Two straight members, one on each side of the leg, carry the thigh in a motorised exerciser. All positions are along the member, from the knee axis.

- Knee hinge: a round socket of 16.2 mm bore, from 26.5 to 50, with a 4 mm cross pin at 34
- Cross bow of 13 mm stainless rod joins the two members at 77, permanently
- Strap clips, bored 16 mm, grip at 108 and 166
- Link stud at 207: a 9 mm spigot enters from outside, drawn in by an M6 screw from the leg's side
- Load: a stiff knee puts a couple of 34 N m into each member through the two clips, held at knee and stud
- Bare hands, disinfectant, van transport
- 3,000 pieces a year

Socket and clips call for a constant 16 mm round, and the bow has to be welded on. That makes it a length of 304 tube, sawn and cross-drilled, then polished after welding.

The wall is 2.5 mm. The couple gives 34,000 / 207 = 164 N at knee and stud, and the worst bending is at the first clip: 164 x 108 / 312 = 57 MPa. At the bow's weld it is lower, about 40 MPa.

The tube runs from 26.5, the bottom of the knee socket, to 219, so 12 mm remain beyond the stud. Its ends have 0.5 mm chamfers to enter the socket.

At 34 a 4 mm hole goes through both walls for the pin. At 207 the two walls differ: the outer one has a 9.1 mm hole that locates the stud's spigot, and the inner one 6.5 mm, so the M6 screw's head bears on it and draws the stud tight.

CAD program (build123d, mm):

```python
"""Thigh bar."""

import math
from build123d import *

THIGH_REACH = 207  # knee to the thigh bar's stud
ROD_D, ROD_WALL = 16, 2.5  # the tube's outside diameter and its wall
KEY_D = 4
LEAD_IN = 0.5
SOCKET_FROM = 26.5
SOCKET_PIN = 34
STUD_SPIGOT = 9
STUD_CLEAR = 6.5
STUD_SEAT = STUD_SPIGOT + 0.1
THIGH_END = 219


def facing(origin, way, x=None):
    return Location(Plane(origin, x_dir=x, z_dir=way))


def from_side(*points, x=0):
    """Places (y, z) of holes that run across the machine, from the face at x."""
    return Locations(*[facing((x, y, z), (math.copysign(1, x), 0, 0), (0, 1, 0)) for y, z in points])


ALONG_Y = Plane((0, 0, 0), x_dir=(1, 0, 0), z_dir=(0, 1, 0))  # its y is -z


def tube(d, wall, start, end):
    """A straight tube along y."""
    with BuildPart() as stock:
        with BuildSketch(ALONG_Y.offset(start)):
            Circle(d / 2)
            Circle(d / 2 - wall, mode=Mode.SUBTRACT)
        extrude(amount=end - start)
        chamfer([end.outer_wire().edge() for end in stock.faces().filter_by(GeomType.PLANE)], LEAD_IN)
    return stock.part


with BuildPart() as bar:
    add(tube(ROD_D, ROD_WALL, SOCKET_FROM, THIGH_END))
    with from_side((SOCKET_PIN, 0)):
        Hole(KEY_D / 2)
    with from_side((THIGH_REACH, 0), x=ROD_D / 2):
        CounterBoreHole(STUD_CLEAR / 2, STUD_SEAT / 2, ROD_D / 2)

result = bar.part
```
